This piece joins a robot's wrist to its claw. Origin: the output face of the wrist's roll servo, hand hanging down, z up.

That output has a 9 mm pilot standing 2.5 high, a 7 mm bore for the claw's lead, and four M2.5 threads on a 16 mm circle, each with a counterbore 4 across and 1 deep. It drives the hand with up to 4.5 N m.

The claw's servo lies along x at z = −32. It is 40 across, from x = −15.5 to its mounting face at 10.5, with a 24 mm nose 1 high and four M3 threads on a 32 mm circle. Its sockets are in its upper side, within 6 mm of the −x end. The claw's two jaws are fixed to its two ends. They begin at x = ±15.5 and pass round the palm at 26.7 mm from the servo's axis. Outside x = ±15.5 each has a round hub about that axis, 52 mm across, which reaches up to z = −6.

The hand lifts 0.5 kg. We build 80 a year, for indoor use.

I make it a barrel round the claw's servo with a round hub on top, printed in PA12 and painted black. The barrel is 49 mm across, 2.2 mm inside the jaws' sweep, and ends 0.3 and 1 mm short of the jaws' faces. The palm's hub passes 0.5 mm above the jaws' hubs. The servo slides in from −x and is screwed to a 4 mm ring at the other end.

The hub is the weak place, since plastic creeps under a screw head. Its four holes are 4.3 mm, for bonded steel sleeves that take the clamp and stand in the output's counterbores as dowels. At peak each carries 4.5 / 0.008 / 4 = 141 N, about 7 MPa on the 5 mm thick hub.

Those screws must be reached before the claw's servo goes in, so a square opening of 18.6 mm runs up through the barrel to the hub. A 4 mm slot leads the lead from the bore to the servo's sockets.

The model, in build123d:

```python
"""Palm. A barrel for the claw servo; the hub's screws are reached from below through the square opening, before that servo goes in."""

import math
from dataclasses import dataclass
from build123d import *

X, Y, Z = Vector(1, 0, 0), Vector(0, 1, 0), Vector(0, 0, 1)
CUT = Mode.SUBTRACT
CLAW_DROP = 32
CLEARANCE = {2: 2.4, 2.5: 2.9, 3: 3.4, 4: 4.5, 5: 5.5, 6: 6.6}
SUNK_HEAD = 2.24  # ISO 10642, times the thread
SLIP = 0.04
PRINT_PLAY = 0.4
LEAD_IN = 0.4


@dataclass(frozen=True)
class Drive:
    """A joint module. z = 0 is the face that bears on its bracket; the output looks toward +z."""

    name: str
    od: float
    length: float
    ring: float  # thickness of the bracket round the output
    screw: float  # thread of the mounting screws
    mount_r: float
    out_screw: float
    out_r: float
    pilot: float
    flange_d: float
    nose_d: float  # what enters the bracket's recess
    proud: float
    rated: float
    peak: float
    speed: float
    bolts: int = 6
    dowel: float = 0
    teeth: tuple = ()  # of the gear set: module, ring, first sun, second sun
    bore: float = 0  # of the crossed roller bearing, whose outside is the nose
    bearing_width: float = 0
    shoulder_d: float = 0  # what bears on its outer ring ends here, clear of the inner ring
    static_load: float = 0  # its rating, in kN
    gear_length: float = 0
    shank: float = 0  # on which the first sun gear is cut
    rotor_bearings: tuple = ()  # front and rear; the sun gear passes through the front one
    stator: tuple = ()  # outside, bore, length of the stack
    poles: int = 0
    hub_d: float = 0
    hub_holes: tuple = ()  # diameter, and radius of their circle
    shield_windows: tuple = ()  # likewise
    cover_screw: float = 0
    board: tuple = ()  # diameter, thickness, radius of its screws
    leads: tuple = ()  # the board's holes for the phase leads: diameter, x and y of the middle one, pitch
    sensor_leads: tuple = ()  # x and y of its first hole for the winding's thermistor
    lead_way: tuple = ()  # a phase lead's diameter, how far it bends outward from the board, and how far it runs straight
    sensor_way: tuple = ()  # the end shield's hole for the thermistor's leads: diameter, x and y; and the y at which they leave the winding
    grams: tuple = ()  # stator, rotor, gear set, its sun gear, output bearing

    ratio = property(lambda d: round((1 + d.teeth[1] / d.teeth[2]) * (1 + d.teeth[1] / d.teeth[3])))
    face = property(lambda d: d.ring + 1)  # the output flange's face
    bearing_z = property(lambda d: d.proud - d.bearing_width)
    gear_z = property(lambda d: d.bearing_z - d.gear_length)
    web = property(lambda d: BALL_BEARINGS[d.rotor_bearings[0]][2] + 1)
    web_z = property(lambda d: d.gear_z - d.web)
    stack_z = property(lambda d: d.web_z + WINDING_RELIEF - WINDING_GAP - END_TURNS)  # the shoulder that the stator's stack stops on
    shield_z = property(lambda d: d.stack_z - d.stator[2] - END_TURNS - WINDING_GAP)
    rear_z = property(lambda d: d.shield_z - d.web)
    nose_z = property(lambda d: d.gear_z - 0.5)  # the rotor shaft's front, on which the sun gear stops
    hub_z = property(lambda d: (d.stack_z + 1, d.stack_z - d.stator[2] - 0.5))
    sun_pin = property(lambda d: (d.shank / 2 - 1, d.hub_d / 2 - SUN_PIN_R - 1))  # diameter and length
    rear_bearing_z = property(lambda d: d.rear_z + WHEEL_SHOULDER + 0.3)
    rim_z = property(lambda d: d.rear_z + 2.5)  # where the housing ends
    cover_z = property(lambda d: d.rear_z + 1)
    board_z = property(lambda d: d.rear_z - BOARD_POST)
    cover_r = property(lambda d: (d.od + d.stator[0]) / 4 - 0.25)
    cover_bore = property(lambda d: d.stator[0] - 1)
    thread = property(lambda d: d.bearing_width + CARRIER_SHOULDER)  # depth of the output's tapped holes


BALL_BEARINGS = {"6700": (10, 15, 4, 11.3), "6800": (10, 19, 5, 12.9), "6803": (17, 26, 5, 19.9), "F6900": (10, 22, 6, 13.9)}
BOARD_POST = 3
SPIGOT = 2.5
END_TURNS = 3
WINDING_GAP = 0.5
WINDING_RELIEF = 2
CARRIER_SHOULDER = 1
WHEEL_SHOULDER = 3.2
SUN_PIN_R = 2
SERVO = Drive("Wrist", 40, 26, 4, 3, 16, 2.5, 8, 9, 22, 24, 1, rated=1.8, peak=4.5, speed=300, bolts=4, bearing_width=3, shoulder_d=23)
PALM_R = 24.5
HAND_HUB_T = 5
HAND_SLEEVE_HOLE = 4.3


def plane(origin, out, x=None):
    """A work plane that looks along out."""
    return Plane(origin, x_dir=x or (Y if abs(Vector(out).X) > 0.9 else X), z_dir=out)


def polar(r, angle, about=(0, 0)):
    return about[0] + r * math.cos(math.radians(angle)), about[1] + r * math.sin(math.radians(angle))


def bolt_circle(seat, r, count, z=0, start=None):
    first = 180 / count if start is None else start
    return [seat.from_local_coords((*polar(r, first + 360 * k / count), z)) for k in range(count)]


def belt(*wheels):
    """The outline that runs anticlockwise round circles (x, y, r); a negative r is a hollow."""
    normals = [math.atan2(b[1] - a[1], b[0] - a[0]) - math.acos((a[2] - b[2]) / math.dist(a[:2], b[:2])) for a, b in zip(wheels, wheels[1:] + wheels[:1])]
    touch = lambda wheel, angle: Vector(wheel[0] + wheel[2] * math.cos(angle), wheel[1] + wheel[2] * math.sin(angle))
    edges = []
    for k, wheel in enumerate(wheels):
        before, after = normals[k - 1], normals[k]
        if (touch(wheel, before) - touch(wheel, after)).length > 1e-5:
            edges.append(Edge.make_tangent_arc(touch(wheel, before), (-math.sin(before), math.cos(before)), touch(wheel, after)))
        edges.append(Edge.make_line(touch(wheel, after), touch(wheels[(k + 1) % len(wheels)], after)))
    return Face(Wire(edges))


def outline(*corners):
    """A polygon through corners (x, y), or (x, y, radius)."""
    if sum(a[0] * b[1] - a[1] * b[0] for a, b in zip(corners, corners[1:] + corners[:1])) < 0:
        corners = corners[::-1]
    wheels = []
    for k, (x, y, *radius) in enumerate(corners):
        here, r = Vector(x, y), radius[0] if radius else 0
        back, ahead = ((Vector(*c[:2]) - here).normalized() for c in (corners[k - 1], corners[(k + 1) % len(corners)]))
        centre = here + (back + ahead) * (r / abs(ahead.cross(back).Z)) if r else here
        wheels.append((centre.X, centre.Y, math.copysign(r, ahead.cross(back).Z)))
    return belt(*wheels)


def panel(x0, x1, y0, y1, r=0):
    return outline((x0, y0, r), (x1, y0, r), (x1, y1, r), (x0, y1, r))


def disc(d, x=0, y=0):
    return Face(Wire.make_circle(d / 2, Plane((x, y, 0))))


def sketched(sketch, across, at):
    """The sketch laid across "x" (as y, z), "y" (as x, z), "z" or a plane, and the way in which at is measured."""
    if across == "y":
        return Plane.XZ.offset(-at) * sketch, Y
    work = Plane.YZ if across == "x" else Plane.XY if across == "z" else across
    return work.offset(at) * sketch, work.z_dir


def slab(sketch, across, start, end, mode=Mode.ADD):
    face, way = sketched(sketch, across, start)
    extrude(face, end - start, dir=way, mode=mode)


def spin(sketch, seat=Plane.XY, mode=Mode.ADD):
    revolve(Plane(seat.origin, x_dir=seat.x_dir, z_dir=-seat.y_dir) * sketch, Axis(seat.origin, seat.z_dir), mode=mode)


def pegs(d, spots, out, start, end, mode=Mode.ADD):
    """Cylinders at each spot, from start to end along out."""
    if spots:
        add([Solid.make_cylinder(d / 2, abs(end - start), plane(Vector(p) + out * min(start, end), out)) for p in spots], mode=mode)


def drilled(d, spots, out, depth):
    pegs(d, spots, out, -depth, 0, CUT)


def bored(profile, spots, out):
    tool = Solid.revolve(Plane.XZ * outline(*profile), 360, Axis.Z)
    add([plane(p, out) * tool for p in spots], mode=CUT)


def countersunk(size, spots, out, depth):
    head, shank = SUNK_HEAD * size / 2, CLEARANCE[size] / 2
    bored([(0, 0), (head, 0), (shank, shank - head), (shank, -depth), (0, -depth)], spots, out)


def led_in(d, spots, out, depth):
    """Bores with a chamfered mouth."""
    bored([(0, 0), (d / 2 + LEAD_IN, 0), (d / 2, -LEAD_IN), (d / 2, -depth), (0, -depth)], spots, out)


def bracket_ring(d, seat, pocket=0, lead=True, play=SLIP):
    """Where a module is screwed on: a recess for its nose, whose floor clamps the bearing's outer ring, its bolt circle and its dowel."""
    out, centre = seat.z_dir, [seat.origin]
    pegs(d.shoulder_d, centre, out, 0, d.ring, CUT)
    (led_in if lead else drilled)(d.nose_d + play, centre, -out, d.proud)
    if pocket:
        pegs(d.od + 1, centre, out, -pocket, 0, CUT)
    countersunk(d.screw, bolt_circle(seat, d.mount_r, d.bolts, d.ring), out, d.ring)
    if d.dowel:
        drilled(d.dowel + 0.02, bolt_circle(seat, d.mount_r, 1, d.ring, 0), out, d.ring)


PALM_FOOT = plane((0, 0, 0), -Z, X)
PALM_T = 6
CLAW_HALF = (SERVO.length + SERVO.face) / 2
CLAW_SEAT = plane((CLAW_HALF - SERVO.face, 0, -CLAW_DROP), X, -Z)


def sleeved_foot(seat):
    """Where a printed hub goes onto a servo: a pilot hole, and a hole for each sleeve."""
    led_in(SERVO.pilot + PRINT_PLAY, [seat.origin], -seat.z_dir, HAND_HUB_T)
    drilled(HAND_SLEEVE_HOLE, bolt_circle(seat, SERVO.out_r, SERVO.bolts, HAND_HUB_T), seat.z_dir, HAND_HUB_T)


with BuildPart() as part:
    slab(disc(2 * PALM_R, 0, -CLAW_DROP), "x", 0.3 - CLAW_HALF, CLAW_HALF - 1)
    slab(panel(-15, 15, -16, -PALM_T + 1), "x", 0.3 - CLAW_HALF, CLAW_HALF - 1)
    spin(outline((0, 0), (22, 0), (22, -2), (19, -PALM_T + 0.5), (0, -PALM_T + 0.5)))
    slab(disc(SERVO.od + 0.5, 0, -CLAW_DROP), "x", -CLAW_HALF, CLAW_SEAT.origin.X, CUT)
    slab(panel(-9.3, 9.3, -9.3, 9.3, 2.5), "z", -CLAW_DROP - PALM_R - 1, -HAND_HUB_T, CUT)
    bracket_ring(SERVO, CLAW_SEAT, play=PRINT_PLAY)
    sleeved_foot(PALM_FOOT)
    slab(panel(-CLAW_HALF + 2, 0, -2, 2), "z", -16, -SPIGOT - 0.5, CUT)  # for the cable

result = part.part
```
